Inside a mobile robot, a controller board and a small radio receiver need a support above one of the motor drives. It rests on two rims, 210 mm apart between their edges, with M4 threads at x = ±113, y = ±30 from its centre. The board measures 110 x 76 mm, is centred at x = -30, and is held by M3 screws at ±50 and ±33 mm from its own centre, with its solder side clear of metal. The receiver, 26 x 47 mm, is taped down at x = 60. The battery starts 60 mm from the centre on one side and a plate 58 mm on the other, and cables pass in both gaps. Plugs are pushed in from above with about 30 N. 150 a year, indoors and dry.

Nothing here needs a fold: a flat laser-cut plate of 2 mm 5052 reaches from rim to rim. Under a 30 N push at mid-span it sees 30 × 226 / 4 over 53 mm³, or 32 MPa, and gives about 2 mm, which the board tolerates.

It is 242 mm long, to lie well on both rims, and 80 mm wide. That covers the board's 76 mm and leaves 20 mm toward the battery and 18 mm toward the plate for cables.

Four 4.5 mm holes take the M4 screws. Four 4.2 mm holes take clinched M3 standoffs, which lift the board off the metal and let its screws go in from above, so nobody has to hold a nut underneath. The receiver needs no holes. Corners are rounded to 4 mm and the edges are tumbled, because wires lie against them. In a dry body the sheet stays bare.

The model, in FreeCAD:

```python
"""Front shelf."""

import FreeCAD as App
import Part
from FreeCAD import Vector

CLEAR = {2.5: 2.9, 3: 3.4, 4: 4.5, 5: 5.5, 6: 6.6}
STANDOFF_HOLE = {3: 4.2, 4: 7.1}
SHEET = 2
SHELF = (242, 80)
SHELF_SCREW = (113, 30)
CONTROLLER_X = -30
CONTROLLER_SCREW = (50, 33)


def four(x, y):
    return [(s * x, e * y) for s in (1, -1) for e in (1, -1)]


def drill(shape, points, d):
    """Through holes of diameter d at points."""
    return shape.cut([Part.makeCylinder(d / 2, SHEET + 2, Vector(x, y, -1)) for x, y in points])


def block(size, r):
    """A box that stands on the origin, with upright edges of radius r."""
    x, y, z = size
    box = Part.makeBox(x, y, z, Vector(-x / 2, -y / 2, 0))
    upright = [e for e in box.Edges if e.BoundBox.ZLength > z / 2]
    return box.makeFillet(r, upright)


CONTROLLER_HOLES = four(*CONTROLLER_SCREW)
holes = [(CONTROLLER_X + x, y) for x, y in CONTROLLER_HOLES]
d = STANDOFF_HOLE[3]

plate = block((*SHELF, SHEET), r=4)
plate = drill(plate, four(*SHELF_SCREW), CLEAR[4])
plate = drill(plate, holes, d)

result = plate
Part.show(result)
```
